The load platform of a stair-climbing hand truck is a welded steel frame with a 3 mm aluminium deck on top. This member crosses between the frame's side members, which are 25.4 mm square and stand 456.6 mm apart inside; its top must lie flush with theirs. The deck is held to it by 4.2 mm tapping screws at the middle and 200 mm to either side. A 200 kg appliance may stand on four small feet, so one member must take 100 kg at mid-span. The frame is washed and powder coated after welding. There are two in each truck, 800 a year.

Square tube of 25.4 mm matches the side members in height, so its top comes flush and its ends meet them squarely for welding. It is sawn to 456.6 mm and drilled, nothing more.

With 981 N at mid-span the bending moment is 981 x 0.457 / 4 = 112 N m. A 1.5 mm wall, less its rounded corners and the holes at the middle, has a section modulus of about 870 mm³, so the stress is near 130 MPa. S355 carries that with room for jolts, and I can keep the thin wall.

Three 3.3 mm pilot holes in the top wall take the deck's screws. A 5 mm hole in the underside lets the welding gas out of the closed tube, and later drains wash water.

The model, in FreeCAD:

```python
"""Deck bar."""

import FreeCAD as App
import Part
from FreeCAD import Vector

PILOT = {2.9: 2.3, 3.5: 2.7, 4.2: 3.3}  # for tapping screws
TUBE_WALL = 1.5
TUBE_R = 3
UP_Y = 241  # from the frame's middle to the centreline of each side member
SQUARE = 25.4
VENT_D = 5
BAR_SCREW_Y = (-200, 0, 200)


def rounded_bar(w, h, length, r):
    bar = Part.makeBox(w, length, h, Vector(-w / 2, -length / 2, -h / 2))
    return bar.makeFillet(r, [e for e in bar.Edges if e.BoundBox.YLength > length / 2])


def box_section(w, h, wall, length, r=TUBE_R):
    outer = rounded_bar(w, h, length, r)
    inner = rounded_bar(w - 2 * wall, h - 2 * wall, length, r - wall)
    return outer.cut(inner)


def cross_bar(wide, wall):
    bar = box_section(wide, SQUARE, wall, 2 * (UP_Y - SQUARE / 2))
    vent = Part.makeCylinder(VENT_D / 2, wall + 2, Vector(0, 0, -SQUARE / 2 - 1))
    return bar.cut(vent)


bar = cross_bar(SQUARE, TUBE_WALL)
for y in BAR_SCREW_Y:
    bar = bar.cut(
        Part.makeCylinder(PILOT[4.2] / 2, TUBE_WALL + 2, Vector(0, y, SQUARE / 2 - TUBE_WALL - 1))
    )

result = bar
Part.show(result)
```
